A servo motor drives an HTD 5M belt, 15 mm wide, through this 32-tooth pulley, with 11.2 N m at peak and 350 N across the shaft, in humid air that must not rust it. It sits on a slit sleeve whose 1:5 taper runs from 3.5 mm ahead of the belt's centre line to 9.5 mm behind it, grows towards the motor, and would be 25 mm across at 5 mm ahead; there a nut with a 39 mm collar presses on the pulley with 9.5 kN. Two sheet guide discs, 1 mm thick with a 42.4 mm bore, have to be fixed to its sides, and fitters must be able to draw it off the sleeve with a hand puller. The yearly need is 6,000.

Thirty-two teeth cut one by one would cost too much at 6,000 a year, so the pulley is pressed and sintered with its teeth. Stainless steel keeps them free of rust without a coating that the belt would wear off. Seats and taper are turned afterwards.

The toothed part is 49.8 mm across and 16 mm wide, 1 mm more than the belt. The nut's collar sits in a 40 mm recess.

Each side has a 42.2 mm seat for a guide disc and a thin lip, which is rolled over the disc to 43.4 mm. That needs no screws.

Two M4 holes on a 34 mm circle take the puller. They are also the weak section. With a friction of 0.12 the taper presses outward with about 45 MPa, which gives 45 × 13.2 / 5.5 mm = 110 MPa on average beside a hole. The tightening torque should be tested on sintered parts.

CAD program (FreeCAD, mm):

```python
"""Pulley. Its two lips stand straight until they are rolled over the guide discs.

z runs away from the motor and starts at the toothed part's motor side, 8 mm behind the belt's centre line.
Sizes that end in _AT are counted the same way, but from the motor's mounting face, 8.5 mm further back.
"""

from math import radians, sqrt, tan
import FreeCAD as App
import Part
from FreeCAD import Vector

SINK = 0.2  # countersink of tapped holes
DRAFT = 1.5
PITCH = {2.5: 0.45, 3: 0.5, 4: 0.7, 6: 1}  # ISO 261 coarse threads
PULLEY_TEETH, PULLEY_D, GROOVE_R, GROOVE_DEPTH, TIP_R = 32, 49.8, 1.6, 2.2, 0.45  # for an HTD 5M belt (ISO 13050); the grooves' flanks are parallel
PULLEY_AT, PULLEY_W = 8.5, 16
GUIDE_T = 1
GUIDE_SEAT, LIP_D, LIP_H, PULLEY_RECESS_D = 42.2, 43.4, 0.5, 40
STRAIGHT_LIP_H = LIP_H * (LIP_D**2 - PULLEY_RECESS_D**2) / (GUIDE_SEAT**2 - PULLEY_RECESS_D**2)
NUT_AT = 21.5
PULLER_THREAD, PULLER_THREAD_L, PULLER_CIRCLE = 4, 7, 34  # under the nut, for a bridge that draws the pulley off its taper
CONE_D = 25
TAPER = 1 / 5
Z = Vector(0, 0, 1)


def lean(height, angle=DRAFT):
    return height * tan(radians(angle))


def half_section(*points):
    """The outline (radius, z) of a body of revolution."""
    corners = [Vector(r, 0, z) for r, z in points]
    return Part.Face(Part.makePolygon(corners + corners[:1]))


def drilled_depth(size, length):
    return length + 3 * PITCH[size]


def tapped_hole(size, length):
    """A blind tapped hole that runs down from z = 0, with its countersink and drill point."""
    r, core, deep = size / 2, (size - PITCH[size]) / 2, drilled_depth(size, length)
    section = half_section((0, 0), (r + SINK, 0), (r, -SINK), (r, -length), (core, -length), (core, -deep), (0, -deep - lean(core, 20)))
    return section.revolve(Vector(0, 0, 0), Z, 360)


def cone_r(at):
    """Radius of the 1:5 clamping taper."""
    return (CONE_D + (NUT_AT - at) * TAPER) / 2


def toothed_outline():
    r = PULLEY_D / 2
    bottom = r - GROOVE_DEPTH
    groove_x = bottom + GROOVE_R
    # centre of the rounding between a groove's flank and the tip circle
    tip_y = GROOVE_R + TIP_R
    tip = Vector(sqrt((r - TIP_R)**2 - tip_y**2), tip_y, 0)
    outward = tip / tip.Length
    halfway = outward + Vector(0, -1, 0)
    halfway.normalize()

    # one side of the groove on +x, from its round bottom to the tip circle
    side = [Vector(groove_x, GROOVE_R, 0), Vector(tip.x, GROOVE_R, 0), tip + halfway * TIP_R, outward * r]
    other = [Vector(p.x, -p.y, 0) for p in side]
    step = 360 / PULLEY_TEETH
    land_middle = App.Rotation(Z, step / 2).multVec(Vector(r, 0, 0))
    land_end = App.Rotation(Z, step).multVec(other[3])

    edges = []
    for i in range(PULLEY_TEETH):
        turn = App.Rotation(Z, i * step).multVec
        a, b, c, d = [turn(p) for p in side]
        e, f, g, h = [turn(p) for p in other]
        edges += [
            Part.Arc(h, g, f).toShape(),
            Part.LineSegment(f, e).toShape(),
            Part.Arc(e, turn(Vector(bottom, 0, 0)), a).toShape(),
            Part.LineSegment(a, b).toShape(),
            Part.Arc(b, c, d).toShape(),
            Part.Arc(d, turn(land_middle), turn(land_end)).toShape(),
        ]
    return Part.Face(Part.Wire(edges))


rolled = True

seat, recess = GUIDE_SEAT / 2, PULLEY_RECESS_D / 2
lip_r, lip_h = (LIP_D / 2, LIP_H) if rolled else (seat, STRAIGHT_LIP_H)
floor = NUT_AT - PULLEY_AT

pulley = toothed_outline().extrude(Vector(0, 0, PULLEY_W))
ends = []
for z, out in ((0, -Z), (PULLEY_W, Z)):
    base = Vector(0, 0, z)
    ends.append(Part.makeCylinder(seat, GUIDE_T, base, out))
    ends.append(Part.makeCylinder(lip_r, lip_h, base + out * GUIDE_T, out))
pulley = pulley.multiFuse(ends).removeSplitter()

bore = half_section((0, -PULLEY_W), (recess, -PULLEY_W), (recess, 0), (cone_r(PULLEY_AT), 0), (cone_r(NUT_AT), floor), (recess, floor), (recess, 2 * PULLEY_W), (0, 2 * PULLEY_W))
pulley = pulley.cut(bore.revolve(Vector(0, 0, 0), Z, 360))

thread = tapped_hole(PULLER_THREAD, PULLER_THREAD_L)
for x in (-PULLER_CIRCLE / 2, PULLER_CIRCLE / 2):
    pulley = pulley.cut(thread.translated(Vector(x, 0, floor)))

result = pulley.removeSplitter()
Part.show(result)
```
